- Turns the fork of a floor-cleaning robot's front drive wheel, ±95° from straight ahead.
- Driven by an 18-tooth spur pinion, module 2.5, 20°, 19 mm wide, at 135 mm centre distance. Its teeth are thinned by 0.2 mm.
- Sits on the fork's flat crown, centred by a 49.95 mm collar. Four M8 screws come up through the crown on a 90 mm circle, at 45° to straight ahead.
- A fixed M12 screw points down from the frame at radius 88, directly left of the steering axis; the pinion is directly right of it. Its end stops 6 mm above the crown. It must end the travel both ways, by acting on this part.
- Peak torque: 150 N m, also against the stop.
- Room: 20 mm above the crown, radius 120.
- Greased, inside a guard. 200 a year.

At 135 mm centres the pair needs 108 teeth in all, so this gear has 90: a 5:1 reduction, with a tip radius of 115 mm in the 120 allowed.

The peak tooth load is 150 / 0.1125 = 1,333 N. With a 15 mm face the root stress is about 1,333 / (15 x 2.5 x 0.44) = 81 MPa, which C45 takes without hardening. The 15 mm leaves 5 mm under the frame and lies within the pinion's width. These teeth are thinned by 0.2 mm too, for 0.4 mm of backlash in all.

A curved slot, 13 mm wide at radius 88, takes the stop screw, which reaches 9 mm into it. The stop load is 150 / 0.088 = 1,700 N. Outside the slot 15 mm of rim remains under the teeth.

The blank is laser cut with its slot, bored to 50 mm for the collar, tapped M8 in four places, hobbed and zinc plated.

The model, in CadQuery:

```python
"""Steering gear, drawn with the wheel straight ahead: x to the right, y forward, z up from the crown."""

from math import acos, cos, degrees, pi, radians, sin, tan
import cadquery as cq

STEER_LOCK, LOCK_R, LOCK_PLAY = 95, 88, 0.5  # a screw in the frame ends the steering, in a slot of the gear
MODULE = 2.5
GEAR_TEETH = 90
GEAR_T = 15
BACKLASH = 0.2
COLLAR_D = 50


def polar(r, angle):
    return r * cos(radians(angle)), r * sin(radians(angle))


def teeth(count):
    """Involute outline, 20 degrees, with a tooth on the x axis."""
    pitch = MODULE * count / 2
    base, root, tip = pitch * cos(radians(20)), pitch - 1.25 * MODULE, pitch + MODULE
    unrolled = lambda r: tan(acos(base / r)) - acos(base / r)
    half = lambda r: (pi * MODULE / 2 - BACKLASH) / (2 * pitch) + unrolled(pitch) - unrolled(r)
    spot = lambda r, side, k: polar(r, degrees(side * half(r)) + 360 * k / count)
    radii = [root + (tip - root) * (n / 4) ** 2 for n in range(5)]
    outline = cq.Workplane("XY").moveTo(*spot(root, -1, 0))
    for k in range(count):
        outline = (
            outline.spline([spot(r, -1, k) for r in radii[1:]], includeCurrent=True)
            .threePointArc(spot(tip, 0, k), spot(tip, 1, k))
            .spline([spot(r, 1, k) for r in radii[-2::-1]], includeCurrent=True)
            .threePointArc(spot(root, 0, k + 0.5), spot(root, -1, k + 1))
        )
    return outline.close()


def lock_slot():
    reach = STEER_LOCK - degrees((LOCK_PLAY - 0.05) / LOCK_R)
    width = 12 + 2 * LOCK_PLAY
    inner, outer = LOCK_R - width / 2, LOCK_R + width / 2
    return (
        cq.Workplane("XY")
        .moveTo(*polar(outer, 180 - reach))
        .threePointArc(polar(outer, 180), polar(outer, 180 + reach))
        .tangentArcPoint(polar(inner, 180 + reach), relative=False)
        .threePointArc(polar(inner, 180), polar(inner, 180 - reach))
        .tangentArcPoint(polar(outer, 180 - reach), relative=False)
        .close()
    )


result = (
    teeth(GEAR_TEETH)
    .extrude(GEAR_T)
    .cut(lock_slot().extrude(GEAR_T))
    .faces(">Z")
    .workplane(origin=(0, 0, 0))
    .hole(COLLAR_D)
    .polarArray(90 / 2, 45, 360, 4)
    .hole(8)
)
```
